- Rear half of a propeller hub for a model airboat. It sits on the motor's shaft and carries three blade rods. Datum: the shaft axis and the plane of the rods, with distances ahead or behind.
- Shaft: 2 mm steel, ending 9.9 mm behind the plane. 6.5 mm of it is free in front of the motor's nose. Pushed on by hand, with no fastener.
- Rods: three of 2.5 mm bamboo, 120 degrees apart, each passing 5 mm beside the axis. Their inner ends stop 4 mm past the nearest point.
- A front cover clamps the rods. It has a hexagonal socket, 7.3 mm across flats, from 0.5 to 6.2 mm ahead, and must come to rest on the rods alone.
- One 3.5 × 16 mm tapping screw draws the cover in; its head bears 8 mm ahead.
- Torque 2.2 mN m at most; each blade pulls outward with 3 N.
- 20,000 a year.

The shaft fit comes first, since nothing else holds the propeller on. The bore is 2.1 mm and clears the shaft. Three pointed ribs stand in to a 1.75 mm circle and crush, for an estimated grip of 30 mN m against 2.2. The bore is 6.1 mm deep, so the sleeve ends 0.4 mm short of the motor's nose.

Ahead of the sleeve, a 17 mm flange carries six grooves, one along each flat of a hexagonal post; three are used. A shoulder in each groove sets how far the rod goes in. The post is 7 mm across flats and keys the cover. It ends 5.4 mm ahead, 0.8 mm short of the socket's floor, so the cover lands on the rods.

The screw forms its thread in a pilot hole 2.6 mm across at its floor, which lies 1 mm beyond the screw's tip. I mould the piece in PP, which takes such a thread well, and part it at the flange's front edge.

The part in CadQuery (millimetres):

```python
"""Hub base."""

import math
import cadquery as cq


def slope(degrees):
    return math.tan(math.radians(degrees))


DRAFT = 0.5
CRUSH_FLANK = 50
LEAD_IN = 0.5
SHAFT_D = 2
HUB_D, SLEEVE_D, SLEEVE_END, FLANGE_BACK, FLANGE_FRONT = 17, 8.5, -16, -5, -2.4
SEAT_RING_D, SEATS, CLAMP_GAP = 16, 6, 1
POST_FLATS = 7
POST_TOP = 5.4
SHAFT_BORE, SHAFT_GRIP_D, SHAFT_RIBS, SHAFT_SEAT = SHAFT_D + 0.1, SHAFT_D - 0.25, 3, -9.9
PILOT_D = 2.6
PILOT_FLOOR = -9
STICK_D = 2.5
STICK_OFFSET = 5
STICK_IN = 4
STICK_PINCH = 0.04  # what the groove here and the one in the cover each press into the stick


def crush_rib(length, height):
    """A pointed ridge along Y that stands on z = 0, with a foot sunk below it; its sloping ends lead in."""
    foot = 2 * height * slope(CRUSH_FLANK)
    ridge = (
        cq.Workplane("XZ")
        .polyline([(-foot, -height), (foot, -height), (0, height)])
        .close()
        .extrude(length, both=True)
    )
    ends = (
        cq.Workplane("YZ")
        .polyline([
            (-length / 2, -height),
            (length / 2, -height),
            (length / 2 - LEAD_IN, 2 * height),
            (LEAD_IN - length / 2, 2 * height),
        ])
        .close()
        .extrude(length, both=True)
    )
    return ridge.intersect(ends)


def stick_seats():
    """Six grooves, each along one flat of the post, with a shoulder for the stick's end."""
    groove = (
        cq.Workplane("XZ", origin=(-STICK_OFFSET, -STICK_IN, 0))
        .circle(STICK_D / 2 - STICK_PINCH)
        .extrude(-HUB_D)
    )
    seats = groove
    for i in range(1, SEATS):
        seats = seats.union(groove.rotate((0, 0, 0), (0, 0, 1), i * 360 / SEATS))
    return seats


seats, face = stick_seats(), -CLAMP_GAP / 2
rib = (
    crush_rib(SHAFT_SEAT - SLEEVE_END, (SHAFT_BORE - SHAFT_GRIP_D) / 2)
    .rotate((0, 0, 0), (1, 0, 0), 90)
    .translate((0, SHAFT_BORE / 2, (SHAFT_SEAT + SLEEVE_END) / 2 + LEAD_IN))
)

# Sleeve, flange and the ring that carries the seats
outline = (
    cq.Sketch()
    .polygon([
        (0, SLEEVE_END),
        (SLEEVE_D / 2, SLEEVE_END),
        (SLEEVE_D / 2 + 0.2, FLANGE_BACK),
        (HUB_D / 2 - 0.05, FLANGE_BACK),
        (HUB_D / 2, FLANGE_FRONT),
        (SEAT_RING_D / 2, FLANGE_FRONT),
        (SEAT_RING_D / 2 - 0.1, face),
        (0, face),
        (0, SLEEVE_END),
    ])
    .vertices(cq.selectors.BoxSelector((1, SLEEVE_END - 1, -1), (HUB_D, FLANGE_FRONT - 1, 1)))
    .fillet(0.6)
)
part = cq.Workplane("XZ").placeSketch(outline).revolve(360, (0, 0, 0), (0, 1, 0)).cut(seats)

# Post, which keys the cover
post_r = POST_FLATS / 2 / math.cos(math.pi / SEATS)
corners = [math.radians(30 + i * 360 / SEATS) for i in range(SEATS)]
post = (
    cq.Workplane("XY", origin=(0, 0, face))
    .polyline([(post_r * math.cos(a), post_r * math.sin(a)) for a in corners])
    .close()
    .extrude(POST_TOP - face, taper=DRAFT)
)
part = part.union(post)

# Pilot hole for the screw, and the bore that stops on the end of the motor's 2 shaft; its ribs run into the floor, so that the core pin draws
pilot = cq.Solid.makeCone(
    PILOT_D / 2,
    PILOT_D / 2 + (POST_TOP - PILOT_FLOOR) * slope(DRAFT),
    POST_TOP - PILOT_FLOOR,
    pnt=cq.Vector(0, 0, PILOT_FLOOR),
)
part = (
    part.cut(cq.Workplane(obj=pilot))
    .faces(">Z").edges().chamfer(0.4)
    .faces("<Z").workplane()
    .cskHole(SHAFT_BORE, SHAFT_BORE + 2 * LEAD_IN, 90, depth=SHAFT_SEAT - SLEEVE_END)
)
for i in range(SHAFT_RIBS):
    part = part.union(rib.rotate((0, 0, 0), (0, 0, 1), i * 360 / SHAFT_RIBS))

result = part
```
